- Closes the underside of a desk stand that holds a prosthetic hand upright, and carries the stand's two cells.
- Datum: the hand's vertical axis, x to the right, y to the rear.
- It fits inside the stand's wall. The wall's outer outline has corners at (±70, -68), rounded 13 mm, and (±60, 38), rounded 40 mm; the wall is 2.4 mm thick.
- Posts for 2.2 mm thread-forming screws stand at (±60, -56) and (±44, 18). Their length can follow the floor.
- Glued feet, 10 mm across and 3 mm high, sit below at (±48, -56) and (±33, 26).
- Cells of 34 x 51.5 x 8 mm, 28 g each, lie on pads above, centred at (±40, -19).
- Load: about 1 kg standing, and 100 N when a hand is pressed into its socket.
- Indoors and dry; 250 a year.

The feet carry the whole stand, and each sits 12 to 14 mm from the nearest screw, so the floor works in bending. A flat sheet does this without ribs. The hand stands nearer to the rear feet, so each of these takes 100 N x 56 / 82 / 2 = 34 N of the push. 34 N x 13.6 mm on a strip 20 mm wide and 1.5 mm thick gives about 62 MPa, which is little for steel.

I choose galvanised sheet, laser cut. It needs no tool and no paint, and bare cut edges are acceptable indoors. At some 12,000 mm² it weighs about 140 g, all of it at the very bottom, where it steadies a tall hand. A plastic plate would be lighter but would lose that.

The outline follows the stand's inner wall with 0.3 mm of clearance, so the floor drops in and hides behind the rim. Four 2.5 mm holes pass the 2.2 mm screws. Their heads are lower than the feet. Cells and feet are glued on, so they need no holes.

CAD program (build123d, mm):

```python
"""Stand floor."""

import math
from build123d import *

SHEET = 1.5
FLOOR_T = SHEET
STAND_WALL = 2.4
STAND_PLAN = [(-70, -68, 13), (70, -68, 13), (60, 38, 40), (-60, 38, 40)]
FLOOR_SCREWS = [(x, y) for side in (-1, 1) for x, y in ((side * 60, -56), (side * 44, 18))]


def closed(turns):
    """A face from corners, each one point or the three of an arc."""
    edges = []
    for here, after in zip(turns, turns[1:] + turns[:1]):
        if len(here) == 3:
            edges.append(Edge.make_three_point_arc(*here))
        if (after[0] - here[-1]).length > 1e-6:
            edges.append(Edge.make_line(here[-1], after[0]))
    face = Face(Wire(edges))
    return face if face.normal_at().Z > 0 else -face


def outline(*corners):
    """A polygon of corners (x, y), or (x, y, radius) where they are rounded."""
    points, turns = [Vector(*c[:2]) for c in corners], []
    for k, (p, corner) in enumerate(zip(points, corners)):
        a, b = (points[k - 1] - p).normalized(), (points[(k + 1) % len(points)] - p).normalized()
        r, half = (*corner, 0)[2], math.radians(a.get_angle(b)) / 2
        turns.append([p + a * (r / math.tan(half)), p + (a + b).normalized() * (r / math.sin(half) - r), p + b * (r / math.tan(half))] if r else [p])
    return closed(turns)


def stand_plan(inset=0):
    with BuildSketch() as plan:
        add(outline(*STAND_PLAN))
        if inset:
            offset(amount=-inset)
    return plan.sketch.face()


with BuildPart() as floor:
    extrude(stand_plan(STAND_WALL + 0.3), FLOOR_T, dir=(0, 0, 1))
    with Locations(*FLOOR_SCREWS):
        Hole(1.25)

result = floor.part
```
